On a slope mower, the oil tank hangs by its lid between two upright steel walls, and this part gives the lid's bolts something to hold on each side. Measured from a wall's outer face and top edge, the underside of the lid's 4 mm flange lies level with the edge, and its two M8 × 16 bolts stand 17 mm outboard and 80 mm apart. On one side a 10 mm plate on the wall ends 8 mm below the edge, and the part must pass over it. The full tank weighs about 40 kg, with its centre of mass some 130 mm below the lid and 8 mm ahead of the rear bolts, on banks up to 55 degrees and with jolts of five times its weight. 300 are needed a year.

The bolts need threads beside the wall, level with its edge. A flat plate welded along the wall does this with no bend: 120 × 34 mm, laser-cut from S355, with two tapped M8 holes 80 mm apart on its centreline. The width of 34 mm puts that line 17 mm from the wall.

At 8 mm thick it fills the step above the neighbouring plate and rests on it. The thread then has 8 / 1.25, or about six turns. With five times the tank's weight straight up, nearly all of it hangs on the two rear bolts, which pull 2,000 × 72 / (2 × 80), or 900 N each. If only 34 mm of the plate's length bears one of them, that is 900 N × 17 mm over 363 mm³, or 42 MPa. A lengthwise jolt is worse: 2,000 N at 130 mm below the lid tips the tank about one end of the plates, and the far bolt on each side, 100 mm from that end, pulls 2,000 × 130 / (2 × 100), or 1,300 N. On the same 34 mm, that is 1,300 N × 17 mm over 363 mm³, or 61 MPa, still far below the steel's 355 MPa. The length leaves 20 mm beyond each bolt. It is powder-coated with the chassis.

The model, in CadQuery:

```python
"""Tank cleat. The origin lies midway between its bolts, 17 mm from the wall; z = 0 is the face under the lid, and z runs down."""

import cadquery as cq

SIDES = -1, 1
TUB_Y = 256
SILL_T = 8
TANK_BOLTS = [(x, s * 273) for s in SIDES for x in (1030, 1110)]  # (x, y)

w = 120
h = 2 * (TANK_BOLTS[-1][1] - TUB_Y)
t = SILL_T
drilled = [(-40, 0), (40, 0)]
d = 8
r = 3

result = (
    cq.Workplane("XY")
    .rect(w, h)
    .extrude(t)
    .edges("|Z")
    .fillet(r)
    .faces(">Z")
    .workplane(origin=(0, 0, t))
    .pushPoints(drilled)
    .hole(d)
)
```
